This is the floor of a sensor pack on a quadcopter's back; the datum is the back's surface, on the centre line, with y toward the tail. It stands on M2.5 inserts 1 mm up at (±29, -57) and (±14, 5), carries a 265 g lidar on a 3 mm plate whose top is centred at y -30.5, 32 mm up, and leans 22° forward, with M3 holes on 48 x 36 mm, and holds a fan-cooled computer 11 mm up at y 30 on 50 x 32 mm. A hood 76 mm wide, from y -68 to 60, sits on its edge 9 mm up with side screws at y 47.5, 13 mm up, and the bolts in the two front inserts clamp it too, at the edge's height; cables rise at y -36 (34 x 6 mm) and y 4 (14 x 6 mm), landings reach 3 g, and 150 are needed a year.

Leaning posts, bosses and a thin floor in one light piece suit sintered PA12. The floor and its low rim are 1.5 mm thick and follow the hood's outline.

Four posts, 8.6 mm thick and leaning 22°, rise from the floor to the lidar's plate, the rear pair longer, so no separate wedge is needed. A 6 mm bore from below lets the M3 screws reach a 4 mm thick seat at the top, and makes the posts hollow. At 3 g the lidar and its plate push with about 9 N. Over a 55 mm lever, on two posts alone, that is 9 x 55/2/48 = 5 MPa.

Feet under the floor reach down 3 mm to the inserts and keep it 4 mm off the back. Bosses lift the computer, and five slots under it feed air to its fan. Two cable ports match those below, and two tabs inside the rim take the hood's side screws.

CAD program (CadQuery, mm):

```python
"""Pack tray. z = 0 lies 156 below the back's surface."""

import math
import cadquery as cq

WALL = 1.5
BACK_Z = 156
PACK_FRONT = (29, -57)
PACK_REAR = (14, 5)
PACK_PORTS = ((34, 6, -36), (14, 6, 4))
LIDAR_AT = (0, -30.5, 188)
LIDAR_LEAN = 22
LIDAR_HOLES = (48, 36)
PACK_Z, HOOD_Z, PACK_W, PACK_Y = 160, 165, 76, (-68, 60)
COMPUTER_Y, COMPUTER_HOLES, HOOD_SCREW = 30, (50, 32), (47.5, 169)
LIDAR_PLATE = 3
SIDES = (1, -1)  # the aircraft's left (+x), then its right


def pairs(*spots):
    return [(side * x, y) for x, y in spots for side in SIDES]


def level(z, y=0):
    return cq.Workplane("XY", origin=(0, y, z))


def lidar_rounds(d, z0, z1):
    """Bosses or holes of diameter d at the lidar's screws, from z0 to z1 over its plane."""
    return (
        cq.Workplane(LIDAR)
        .workplane(offset=z0)
        .rarray(*LIDAR_HOLES, 2, 2)
        .circle(d / 2)
        .extrude(z1 - z0)
    )


lean = math.radians(LIDAR_LEAN)
LIDAR = cq.Plane(origin=LIDAR_AT, xDir=(1, 0, 0), normal=(0, -math.sin(lean), math.cos(lean)))


def pack_plan(inset=0):
    (y0, y1), x = PACK_Y, PACK_W / 2 - inset
    half = [
        (24 - 0.3 * inset, y0 + inset),
        (x, y0 + 8 + 0.6 * inset),
        (x, y1 - 5 - 0.4 * inset),
        (x - 5 + 0.6 * inset, y1 - inset),
    ]
    return half + [(-u, v) for u, v in reversed(half)]


def make_pack_tray():
    """The pack's floor; four leaning posts make the lidar's wedge."""
    tray = level(PACK_Z).polyline(pack_plan()).close().extrude(HOOD_Z - PACK_Z)
    tray = tray.cut(
        level(PACK_Z + WALL).polyline(pack_plan(WALL)).close().extrude(HOOD_Z - PACK_Z - WALL)
    )

    posts = lidar_rounds(8.6, -45, -LIDAR_PLATE).intersect(
        level(PACK_Z + 0.5).box(200, 200, 50, centered=(True, True, False))
    )
    front = level(BACK_Z + 1).pushPoints(pairs(PACK_FRONT)).circle(4.5).extrude(HOOD_Z - BACK_Z - 1)
    rear = (
        level(BACK_Z + 1)
        .pushPoints(pairs(PACK_REAR))
        .circle(4)
        .extrude(PACK_Z + WALL + 0.5 - BACK_Z - 1)
    )
    computer = (
        level(PACK_Z + 1, COMPUTER_Y)
        .rarray(*COMPUTER_HOLES, 2, 2)
        .circle(5.5 / 2)
        .extrude(HOOD_Z + 2 - PACK_Z - 1)
    )
    hood = (
        level(PACK_Z + 1)
        .pushPoints(pairs((PACK_W / 2 - WALL - 2.6, HOOD_SCREW[0])))
        .rect(5, 6)
        .extrude(HOOD_SCREW[1] + 3 - PACK_Z - 1)
    )
    tray = tray.union(posts).union(front).union(rear).union(computer).union(hood)

    tray = tray.cut(lidar_rounds(3.4, -50, 0)).cut(lidar_rounds(6, -60, -LIDAR_PLATE - 4))
    tray = tray.cut(
        level(BACK_Z)
        .pushPoints(pairs(PACK_FRONT, PACK_REAR))
        .circle(1.4)
        .extrude(HOOD_Z - BACK_Z)
    )
    tray = tray.cut(
        level(PACK_Z + 1, COMPUTER_Y)
        .rarray(*COMPUTER_HOLES, 2, 2)
        .circle(0.85)
        .extrude(HOOD_Z + 2 - PACK_Z - 1)
    )
    tray = tray.cut(
        cq.Workplane("YZ").pushPoints([HOOD_SCREW]).circle(0.85).extrude(40, both=True)
    )
    for w, h, y in PACK_PORTS:
        tray = tray.cut(level(PACK_Z, y).rect(w, h).extrude(HOOD_Z - PACK_Z).edges("|Z").fillet(2))
    return tray.cut(
        level(PACK_Z)
        .pushPoints([(0, y) for y in range(18, 50, 7)])
        .rect(30, 3)
        .extrude(HOOD_Z - PACK_Z)
        .edges("|Z")
        .fillet(1)
    )


result = make_pack_tray()
```
